Please design the bottom half of a toy quadcopter's body. Heights are from the ground, x from the centreline, and +y is aft.

The upper frame meets it at height 29. Four arms pivot at x ±47.5, y ±52, with 5.65 mm hub bores and undersides at 24.5. They are up to 13.8 mm wide and fold by 127° to lie along the body, the rear ones forward and the front ones aft. Through each hub, and again 25.4 mm inboard along the open arm's line (37.5° from x), comes a 3.4 mm frame spigot for a 1.7 mm screw, ending at 25.6.

A battery pack, 32 wide and 11 to 24 high, slides in from the tail to y -21. The ridge under it is 11 wide and reaches down to 9.7, with a square back at y 40.85. One finger must release it.

The flight board rests at 28.5 on screws at x ±20.4, y 14.5 and -21.5. Its plug for the pack, 10 wide with its back at y -26.4, hangs down to 16.5 and needs backing against the pack's push.

The flow sensor rests at 15 on screws at x ±7.5, y -36, and its 6 mm lens looks down through the floor. The Wi-Fi board rests at 20 on screws at x ±12, y -41; it and the pack need cooling air. The camera's housing hangs under the nose at 22.4, on screws at x ±7.6, y -59.3, and its ribbon comes up at y -56.8. A 2.6 mm antenna lies across the nose, inside, at y -62.6. In each arm stub, 19 mm inboard of the pivot, a light board rests at 29.2 over a 4 mm lens in the floor, with holes 4.6 mm to each side of the arm's line. The boards and the camera take 1.4 mm tapping screws.

A landing puts 10 N upward 46 mm out from a pivot. Outdoors, 100,000 a year.

The shell joins arms, pack and boards, so I mould it in ABS as one piece. Walls are 0.9 mm, and 1.1 mm at the arm stubs, where the landing moment of 10 x 46 = 460 N mm comes in.

At each pivot a 5.4 mm socket takes the frame's spigot inside and carries the arm's hub outside.

The pack runs on two rails at x ±10, under six hooks that reach about 3 mm over its edges. A window in the floor under each hook lets the mould form it without a slide.

The latch is a tongue of the floor, 12 mm wide and 1.5 mm thick, between two slots. Its barb stands 18 mm from the root and overlaps the ridge by 1.15 mm. Bending it clear strains the root by 1.5 x 1.5 x 1.15 / 18² = 0.8 %, which ABS takes repeatedly. The tab sticks out at the tail for a fingernail.

The part in CadQuery (millimetres):

```python
"""Lower shell."""

import math
import cadquery as cq

WALL = 1.0
SHELL_WALL = 0.9
STUB_WALL = 1.1
DRAFT, PIN_DRAFT, SHUT_DRAFT, LEAD_IN = 2.0, 0.7, 3, 0.3
SMALL_PILOT, SMALL_CLEAR, SMALL_BOSS, PILOT_DEPTH = 1.1, 1.7, 3.1, 4.8  # tapping screw 1.4 x 5
SHELL_CLEAR = 2.0
SHELL_BOSS = 3.4
SHELL_SEAT = 3.5
ROTOR_X, ROTOR_Y, ARM_ANGLE = 84, 80, 37.5
ARM_REACH = 46
ARM_FOLD = 127
FOLD_X = ROTOR_X - ARM_REACH * math.cos(math.radians(ARM_ANGLE))
FOLD_Y = ROTOR_Y - ARM_REACH * math.sin(math.radians(ARM_ANGLE))
BELLY = 8.5
TRAY_Z = 22.4
SPLIT = 29
HULL = [(0, -71.5, 40), (18.6, -65.6, 4.5), (26, -54.4, 5), (26, -20, 4), (21.4, -14, 3), (21.4, 5, 3), (25.5, 12.5, 6), (21, 48.8, 5), (0, 54, 45)]
KEEL = [(0, -54.5, 30), (13, -52, 6), (18.8, -42, 10), (18.8, 70, 0), (0, 70, 0)]  # pack bay
SEAM_TAB = (19.8, -4, 1.2, 3.2)  # a tab on each side of the shell, inside the frame's wall: x, y, long, high
TRAY_EDGE = 3
KEEL_EDGE = 4
KEEL_TOP, KEEL_END, KEEL_DRAFT = 25, 46, 3
SEAM = 0.15
KNUCKLE_R, STUB_TAPER, STUB_LENGTH, STUB_EDGE = 7.5, 4.3, 40, 1.5
JOURNAL_D = 5.4
ROOT_SCREW_U = -25.4
SEAT_Z, WEB_Z, SOCKET_Z = 24.6, 25.6, 26.1  # under the shell screws' heads, on their webs, on their sockets
LIGHT_U = -19
LIGHT_HOLES = 4.6
LIGHT_Z = 29.2
LENS_D = 4
ARM_BOTTOM = 24.5
FORK_FLOOR = ARM_BOTTOM - 0.1
STUB_BOTTOM = FORK_FLOOR - STUB_WALL
SHOULDER_U = 2
ARM_HALF = 6.9
ARM_TAPER = 0.046
PACK = [(0, -21, 0), (16, -21, 2.5), (16, 51.8, 2.2), (0, 54.6, 50)]
PACK_Z = 11
PACK_SEAM = 17.5
PACK_TOP = 24
PACK_PLAY = 0.3
PLUG_Z = 19
BELLY_VENTS, BELLY_VENT_X, BELLY_VENT_W = [-49, *range(-18, 18, 6)], (3, 8.8), 4.5  # cool the Wi-Fi board and the pack
LATCH_W = 12
LATCH_T = 1.5
LATCH_ROOT = 23
LATCH_Y = 41
LATCH_TAB = 49
RAIL_X = 10
LATCH_Z, SPRUE_Y = BELLY + SHELL_WALL - LATCH_T, -8  # the underside of the latch, and of the pad that the shell is filled through
PACK_STOP_X, PACK_HOOK_Y, PACK_HOOK = 12, (-14, 7, 32), (13, 4.2, 1.7)  # hooks over the pack: from this x, long, thick
BOARD_Z = 28.5
BOARD_SCREWS = [(20.4, 14.5), (20.4, -21.5)]
PLUG_HALF = 5
PLUG_BACK = -26.4
FLOW_SCREW, WIFI_SCREW, CAMERA_SCREW = (7.5, -36), (12, -41), (7.6, -59.3)
LOW_BOSS_Z, WIFI_Z, FLOW_LENS = 15, 20, 6
RIBBON_Y = -56.8
ANTENNA_Y = -62.6


def tan(degrees):
    return math.tan(math.radians(degrees))


def whole(half):
    """A half outline and its mirror image; points on the centre line count only where they are rounded."""
    return [p for p in half if p[0] or p[2]] + [(-x, y, r) for x, y, r in reversed(half) if x]


def pair(*places):
    return [(side * x, y) for x, y in places for side in (1, -1)]


def outline(corners, inset=0.0, z=0.0):
    """A level wire, counter-clockwise through corners (x, y, radius), moved in by inset."""
    points, arcs = [cq.Vector(x, y, z) for x, y, _ in corners], []
    for k, (point, corner) in enumerate(zip(points, corners)):
        a, b = (point - points[k - 1]).normalized(), (points[(k + 1) % len(points)] - point).normalized()
        turn = math.atan2(a.cross(b).z, a.dot(b))
        point = point + cq.Vector(-a.y - b.y, a.x + b.x, 0) * (inset / (1 + a.dot(b)))
        r = corner[2] and max(corner[2] - inset * math.copysign(1, turn), 0.2)
        reach = r * math.tan(abs(turn) / 2)
        arcs.append((point - a * reach, point + (b - a).normalized() * (r / math.cos(turn / 2) - r), point + b * reach))
    edges = []
    for arc, following in zip(arcs, arcs[1:] + arcs[:1]):
        if (arc[0] - arc[2]).Length > 1e-6:
            edges.append(cq.Edge.makeThreePointArc(*arc))
        if (arc[2] - following[0]).Length > 1e-6:
            edges.append(cq.Edge.makeLine(arc[2], following[0]))
    return cq.Wire.assembleEdges(edges)


def prism(corners, z0, z1, inset=0.0, draft=0.0, edge=0.0):
    """From z0 to z1, narrowing by its draft, with an edge radius at z1."""
    base = outline(corners, inset, z0)
    if draft:
        solid = cq.Solid.makeLoft([base, outline(corners, inset + abs(z1 - z0) * tan(draft), z1)], True)
    else:
        solid = cq.Solid.extrudeLinear(base, [], cq.Vector(0, 0, z1 - z0))
    body = cq.Workplane(obj=solid)
    return body.edges(">Z" if z1 > z0 else "<Z").fillet(edge) if edge > 0.1 else body


def block(x0, x1, y0, y1, z0, z1, draft=0.0, r=0.0):
    (x0, x1), (y0, y1) = sorted((x0, x1)), sorted((y0, y1))
    return prism([(x0, y0, r), (x1, y0, r), (x1, y1, r), (x0, y1, r)], z0, z1, draft=draft)


def peg(x, y, d, z0, z1, draft=PIN_DRAFT):
    """A boss or a core pin, d across at z0, narrowing toward z1."""
    if not draft:
        return cq.Workplane(origin=(x, y, z0)).circle(d / 2).extrude(z1 - z0)
    ends = (z0, d / 2), (z1, d / 2 - abs(z1 - z0) * tan(draft))
    (low, r_low), (high, r_high) = sorted(ends)
    return cq.Workplane(obj=cq.Solid.makeCone(r_low, r_high, high - low, cq.Vector(x, y, low), cq.Vector(0, 0, 1)))


def across(corners, half):
    """A section (y, z, radius), drawn out to both sides along x."""
    return prism(corners, -half, half).rotate((0, 0, 0), (1, 0, 0), 90).rotate((0, 0, 0), (0, 0, 1), 90)


def group(*features):
    """Several features as one."""
    first, *others = [feature.val() for feature in features]
    return cq.Workplane(obj=first.fuse(*others))


def four(*features):
    """Features of the rear left stub, placed at all four corners."""
    placed = [f.rotate((0, 0, 0), (0, 0, 1), ARM_ANGLE).translate((FOLD_X, FOLD_Y, 0)) for f in features]
    placed += [f.mirror("YZ") for f in placed]
    placed += [f.mirror("XZ") for f in placed]
    return group(*placed)


def stub(far, inset=0.0):
    """One half of a stub, from the shells' seam to the level far."""
    tip = KNUCKLE_R / math.cos(math.radians(STUB_TAPER)) - KNUCKLE_R * tan(STUB_TAPER)
    root = tip + (KNUCKLE_R + STUB_LENGTH) * tan(STUB_TAPER)
    plan = [(KNUCKLE_R, -tip, KNUCKLE_R), (KNUCKLE_R, tip, KNUCKLE_R), (-STUB_LENGTH, root, 0), (-STUB_LENGTH, -root, 0)]
    return prism(plan, SPLIT, far - math.copysign(inset, far - SPLIT), inset, DRAFT, STUB_EDGE - inset)


def arm_half(u):
    return ARM_HALF - (u - SHOULDER_U) * ARM_TAPER


def folded_flank(u, back=0.0):
    """A point on the side of the folded arm, in the stub."""
    v, angle = -arm_half(u) - back, math.radians(-ARM_FOLD)
    return u * math.cos(angle) - v * math.sin(angle), u * math.sin(angle) + v * math.cos(angle), 0


def fork():
    """The room in which the arm swings."""
    near, out = folded_flank(SHOULDER_U), folded_flank(18)
    plan = [(10, out[1], 0), (10, 10, 0), (SHOULDER_U, 10, 0), (SHOULDER_U, near[1], 0), near, out]
    return prism(plan, SPLIT, FORK_FLOOR, -0.3, 3)


def fork_wall(far):
    """Closes the stub behind the folded arm, and leaves a way for the leads."""
    plan = [folded_flank(3, -0.4), folded_flank(3, 1.55), folded_flank(16, 1.55), folded_flank(16, -0.4)]
    return prism(plan, far, SPLIT, -0.1, PIN_DRAFT).intersect(stub(far, WALL / 2))


def tail(half=30.0, top=KEEL_TOP + 1):
    """What lies behind the open end of the pack bay."""
    lean = tan(KEEL_DRAFT)
    side = [(KEEL_END - (BELLY - 5) * lean, 5, 0), (80, 5, 0), (80, top, 0), (KEEL_END + (top - BELLY) * lean, top, 0)]
    return across(side, half)


def pack_mouth():
    return tail(PACK[1][0] + PACK_PLAY, PACK_TOP + PACK_PLAY)


def shell_skin(inset=0.0):
    tray = prism(whole(HULL), SPLIT, TRAY_Z + inset, inset, DRAFT, TRAY_EDGE - inset)
    keel = prism(whole(KEEL), KEEL_TOP, BELLY + inset, inset, KEEL_DRAFT, KEEL_EDGE - inset).cut(tail())
    return tray.union(keel).union(four(stub(STUB_BOTTOM, inset * STUB_WALL / SHELL_WALL)))


mid_wall = shell_skin(SHELL_WALL / 2)


def pack_hook(side, y):
    """A side guide with a hook over the pack, and the window under it. The hook's underside rises toward the tail, and catches a tilted pack's nose."""
    (x, long, thick), roof = PACK_HOOK, PACK_TOP + PACK_PLAY
    spread, guide = (roof + thick - BELLY + 1) * tan(SHUT_DRAFT), PACK[1][0] + PACK_PLAY
    tower = block(side * (x - spread), side * 20.5, y - long / 2 - spread, y + long / 2 + spread, BELLY - 1, roof + thick, SHUT_DRAFT)
    under = across([(y - 5, 0, 0), (y + 5, 0, 0), (y + 5, roof + 5 * tan(22), 0), (y, roof, 0), (y - 5, roof, 0)], 30)
    window = tower.intersect(under).intersect(block(-guide, guide, y - 9, y + 9, BELLY, roof + thick, PIN_DRAFT))
    return tower.intersect(mid_wall), window


floor, shelf, stub_floor = BELLY + SHELL_WALL, TRAY_Z + SHELL_WALL, FORK_FLOOR
shell = (
    shell_skin()
    .cut(shell_skin(SHELL_WALL))
    .cut(pack_mouth())
    .union(four(fork_wall(STUB_BOTTOM)))
    .cut(four(fork()))
)

# Sockets for the frame's posts; the outer ones are the arms' lower journals
for u in (0, ROOT_SCREW_U):
    shell = shell.union(four(
        peg(u, 0, JOURNAL_D, stub_floor - 0.4, SOCKET_Z - LEAD_IN, 0),
        peg(u, 0, JOURNAL_D, SOCKET_Z - LEAD_IN, SOCKET_Z, 30),
    )).cut(four(
        peg(u, 0, SHELL_SEAT, TRAY_Z - 1, SEAT_Z),
        peg(u, 0, SHELL_CLEAR, SEAT_Z, WEB_Z, 0),
        peg(u, 0, SHELL_BOSS + 0.15, WEB_Z, SOCKET_Z, -5),
    ))

# Two tabs lead the frame down onto the seam, and keep its sides flush
x, y, long, high = SEAM_TAB
shell = shell.union(group(*(
    block(side * (x - 1.4), side * x, y - long / 2, y + long / 2, SPLIT, SPLIT + high, DRAFT) for side in (1, -1)
))).union(group(*(
    block(side * (x - 1.4), side * (x + 2), y - long / 2, y + long / 2, SPLIT, shelf - 0.3, -PIN_DRAFT).intersect(mid_wall)
    for side in (1, -1)
)))

# Lights: a window, a screw boss and a post with a pip
shell = (
    shell.cut(four(peg(LIGHT_U, 0, LENS_D + 0.2, STUB_BOTTOM, stub_floor, 0)))
    .union(four(*(peg(LIGHT_U, v, SMALL_BOSS, LIGHT_Z, stub_floor - 0.3, -PIN_DRAFT) for v in (LIGHT_HOLES, -LIGHT_HOLES))))
    .union(four(peg(LIGHT_U, LIGHT_HOLES, SMALL_CLEAR - 0.3, LIGHT_Z, LIGHT_Z + 1)))
    .cut(four(peg(LIGHT_U, -LIGHT_HOLES, SMALL_PILOT, LIGHT_Z, LIGHT_Z - PILOT_DEPTH)))
)

# Bosses of the flight board, the flow sensor and the Wi-Fi board
for places, foot, top in ((BOARD_SCREWS, shelf, BOARD_Z), ([FLOW_SCREW], floor, LOW_BOSS_Z), ([WIFI_SCREW], floor, WIFI_Z)):
    shell = shell.union(group(*(peg(x, y, SMALL_BOSS, top, foot - 0.3, -PIN_DRAFT) for x, y in pair(*places))))
    shell = shell.cut(group(*(peg(x, y, SMALL_PILOT, top, top - PILOT_DEPTH) for x, y in pair(*places))))
shell = shell.cut(peg(0, FLOW_SCREW[1], FLOW_LENS + 0.6, BELLY, floor, 0))

# Nose: the camera's screws and ribbon, and two saddles for the antenna
shell = shell.cut(group(
    *(peg(x, y, SMALL_CLEAR, TRAY_Z, shelf, 0) for x, y in pair(CAMERA_SCREW)),
    block(-3.5, 3.5, RIBBON_Y - 0.8, RIBBON_Y + 0.8, TRAY_Z, shelf, r=0.5),
)).union(group(*(
    block(x - 0.7, x + 0.7, ANTENNA_Y + side * 1.4, ANTENNA_Y + side * 2.8, shelf - 0.3, shelf + 2, 1)
    for x in (-2.5, 2.5) for side in (1, -1)
))).cut(group(*(
    block(*(side * x for x in BELLY_VENT_X), y, y + BELLY_VENT_W, BELLY, floor, r=1)
    for side in (1, -1) for y in BELLY_VENTS
)))

# A cradle takes the pack's push on the flight board's plug
half, back = PLUG_HALF + SEAM, PLUG_BACK - SEAM
cradle = (
    block(-half - 1.2, half + 1.2, back - 1.2, back + 3, floor - 0.3, PLUG_Z + 1, PIN_DRAFT)
    .cut(block(-half, half, back, back + 5, PLUG_Z - 3, PLUG_Z + 1, -DRAFT))
    .cut(block(-half, half, back, back + 5, PLUG_Z - 3, floor - 0.3, PIN_DRAFT / 1.2))
)
shell = shell.union(cradle)

# Pack bay: two stops, two rails, and six hooks that keep the pack down on them
shell = shell.union(group(*(
    block(x - 0.6, x + 0.6, PACK[0][1] - 5, PACK[0][1] + 0.05, floor - 0.3, PACK_SEAM - 1.5, PIN_DRAFT)
    for x in (PACK_STOP_X, -PACK_STOP_X)
))).union(group(*(
    block(x - 0.5, x + 0.5, PACK[0][1], KEEL_END - 0.5, floor - 0.3, PACK_Z - 0.05, 1) for x in (RAIL_X, -RAIL_X)
)))
hooks, windows = zip(*(pack_hook(side, y) for side in (1, -1) for y in PACK_HOOK_Y))
shell = shell.union(group(*hooks)).cut(group(*windows))

# The latch is a tongue of the floor. Its barb is square toward the pack's ridge, and a nail pulls its tab down to let go.
shell = shell.cut(group(*(
    block(side * LATCH_W / 2, side * (LATCH_W / 2 + 1), LATCH_ROOT, KEEL_END + 2, BELLY, floor, r=0.45) for side in (1, -1)
)))
under, barb = LATCH_Z, PACK_Z - SEAM
tongue = [(LATCH_ROOT - 4, BELLY, 0), (LATCH_ROOT - 1, under, 0), (LATCH_TAB, under, 0.3), (LATCH_TAB, under + 0.9, 0.3), (KEEL_END + 0.2, floor, 0), (LATCH_Y + 3.8, floor, 0),
          (LATCH_Y + 1.2, barb, 0), (LATCH_Y, barb, 0), (LATCH_Y, floor, 0), (LATCH_ROOT - 4, floor, 0)]
shell = shell.union(group(across(tongue, LATCH_W / 2), peg(0, SPRUE_Y, 4.4, BELLY, LATCH_Z, 45)))

result = shell
```
